- Closes the front of a cabinet below its doors and carries the bumpers that a drum trolley docks against.
- Positions are from the cabinet's left side (x), front face (y) and the floor (z).
- It fills the space between corner posts at x 40 and 2510, from z 115 up to the door sill at z 315. Nothing of it may stand proud of the posts' faces at y 0.
- Behind it are two frame rails with their front faces at y 2: one from z 115 to 175, one from z 275 to 315.
- Six bumpers sit at x 215, 455, 695, 975, 1215 and 1455. Each has three M5 screws, at z 185, 222 and 259. They are threaded into 5 mm backing plates between the rails.
- The trolley is pushed by hand with a drum of up to 220 kg.
- Spills are wiped off it.
- 40 a year.

With a rail behind its top edge and another behind its bottom edge, this panel needs no folds of its own. It is a flat 304 sheet, 2,470 × 200 mm, cut by laser with its holes in the same operation. At 2 mm thick it fills the step in front of the rails and ends flush with the posts, so the trolley finds no edge to catch.

Only a 100 mm strip between the rails is unsupported. That is where the bumpers sit, and the backing plates stiffen it there, so the sheet needn't be thicker over its whole length for the sake of six spots.

The 18 holes are 5.5 mm, plain clearance for M5. The threads are in the backing plates, because 2 mm of sheet would give only two and a half turns to screws that the trolley knocks. 304 withstands wiped-up solvent and can be welded to the rails.

CAD program (OpenSCAD, mm):

```openscad
// Plinth. x runs from the cabinet's left side and y up from the floor; z = 0 is the front face, and the sheet lies behind it, toward -z.

$fn = 96;

WIDTH = 2550;
UNDER = 115;
SILL = 315;
TUBE = 40;
PANEL = 2;
BAY = 1630;
MID = (TUBE + BAY) / 2;
BUMPER_Z = 222;
BUMPER_PITCH = 240;
BUMPER_SCREWS = [-37, 0, 37];
CLEAR_M5 = 5.5;  // clearance hole
STATIONS = [MID - 380, MID + 380];
eps = 0.1;

BUMPER_XS = [for (x = STATIONS, k = [-1, 0, 1]) x + k * BUMPER_PITCH];

module drill(d) {
    translate([0, 0, -PANEL - eps])
        cylinder(d = d, h = PANEL + 2 * eps);
}

difference() {
    translate([TUBE, UNDER, -PANEL])
        cube([WIDTH - 2 * TUBE, SILL - UNDER, PANEL]);

    for (x = BUMPER_XS, z = BUMPER_SCREWS)
        translate([x, BUMPER_Z + z, 0])
            drill(CLEAR_M5);
}
```
